On each arm of a gripping tool, a jaw turns by hand about a horizontal axle, and a fixed disc behind it gives the friction face, the click positions and the end stops. The disc is joined to the 50 mm wide face of a steel arm, and a bearing tube of 21.9 mm passes through its centre. A friction ring, loaded out to 70 mm diameter, presses on it with up to 1,250 N. A sprung ball runs at 41 mm radius and needs three hardened buttons, 8 mm in diameter and 6 mm long, flush with the face at -90, 0 and 90°. Two stop blocks 14 mm wide sit at 46.5° either side of 0°, on seats 46.5 mm from the axis; a jaw swung hard pushes one sideways with 380 N. The yearly need is 50, for left and right arms alike.

Heat from joining the disc to the arm will warp a thin face, and the ring needs one that is flat and square to the axle. I therefore laser-cut the disc from S355 plate, weld it to the arm, and only then mill the face and drill the button seats. Paint is masked there.

The diameter is 104 mm. That lets each stop block sit in a notch 14.5 mm wide and about 5 mm deep, whose sides take the 380 N instead of the screw. One M5 thread a notch runs inward at mid-thickness.

The finished 12 mm leaves 3.5 mm beside that thread and 6 mm of steel under each button; bending under the ring is slight. The centre hole is 22.4 mm, for easy entry of the bearing tube. Notches and seats are symmetrical about 0°, so one piece fits both arms.

The part in build123d (millimetres):

```python
"""Disc."""

import functools
import math
from typing import NamedTuple
from build123d import *

UP = (0, 0, 1)
SIDES = (-1, 1)


def sin(degrees):
    return math.sin(math.radians(degrees))


def cos(degrees):
    return math.cos(math.radians(degrees))


def polar(radius, degrees):
    return radius * cos(degrees), radius * sin(degrees)


RUN = 0.05
PITCH = {2.5: 0.45, 3: 0.5, 4: 0.7, 5: 0.8, 6: 1, 8: 1.25, 10: 1.5, 12: 1.75}
CAP_HEAD = {2.5: 4.5, 3: 5.5, 4: 7, 5: 8.5, 6: 10, 8: 13, 10: 16}
DISC_D = 104
DISC_T = 12
AXLE_TUBE_D = 22
TURN_OVER = 240
STRIKER_ANGLE = 8
DOG_W = 14
DOG_T = 10
DOG_R = 50.5
DOG_SEAT_R = 46.5
DOG_LAG = math.degrees(math.atan2(DOG_W / 2, DOG_R) + math.asin(CAP_HEAD[6] / 2 / math.hypot(DOG_W / 2, DOG_R)))
DOG_ANGLES = (STRIKER_ANGLE - DOG_LAG, STRIKER_ANGLE + TURN_OVER + DOG_LAG - 360)  # as fitted, upward from the tool's front; the disc's own 0° lies midway between them
DOG_MIDDLE, DOG_SPREAD = sum(DOG_ANGLES) / 2, (DOG_ANGLES[0] - DOG_ANGLES[1]) / 2
DETENT_R = 41
DETENT_ANGLE = DOG_MIDDLE - 90
DETENTS = (0, 90, 180)
SEAT_D, SEAT_L = 8, 6  # the dimples are in hardened buttons, set flush with retaining compound


class Bore(NamedTuple):
    """A line of a hole table. kind: through, blind, flat, ream, tap (blind) or tap through; sink: a countersink's diameter."""

    at: tuple
    along: tuple
    d: float
    depth: float
    kind: str = "through"
    sink: float = 0
    fine: float = 0

    @property
    def pitch(self):
        return self.fine or PITCH[self.d]

    @property
    def core(self):
        return round(self.d - self.pitch + 0.01, 1)


def place(at, way=UP, across=None):
    return Plane(at, x_dir=across, z_dir=way).location


@functools.cache
def hole_shape(h):
    r = h.d / 2
    outline = [(0, 0), *([(h.sink / 2, 0), (r, h.sink / 2 - r)] if h.sink else [(r, 0)]), (r, h.depth)]
    if h.kind == "tap":
        outline += [(h.core / 2, h.depth), (h.core / 2, h.depth + 3 * h.pitch)]
    r, depth = outline[-1]
    with BuildPart() as hole:
        revolve(half_section([*outline, (0, depth + 0.6 * r * (h.kind in ("tap", "blind")))]), Axis.Z)
    return hole.part


def drill(table):
    if table:
        add([place(h.at, h.along) * hole_shape(h._replace(at=(), along=())) for h in table], mode=Mode.SUBTRACT)


def half_section(points):
    with BuildSketch(Plane.XZ) as section:
        Polygon(*points, align=None)
    return section.sketch


DISC_HOLES = [Bore((*polar(DOG_SEAT_R, s * DOG_SPREAD), DISC_T / 2), (*polar(-1, s * DOG_SPREAD), 0), 5, 9, "tap") for s in SIDES]
SEAT_HOLES = [Bore((*polar(DETENT_R, DETENT_ANGLE - DOG_MIDDLE + a), 0), UP, SEAT_D + RUN, SEAT_L, "flat") for a in DETENTS]

with BuildPart() as disc:
    with BuildSketch():
        Circle(DISC_D / 2)
        Circle(AXLE_TUBE_D / 2 + 0.2, mode=Mode.SUBTRACT)
        with PolarLocations(DOG_SEAT_R, 2, -DOG_SPREAD, 4 * DOG_SPREAD):
            Rectangle(DOG_T, DOG_W + 0.5, align=(Align.MIN, Align.CENTER), mode=Mode.SUBTRACT)
    extrude(amount=DISC_T)
    drill(DISC_HOLES + SEAT_HOLES)

result = disc.part
```
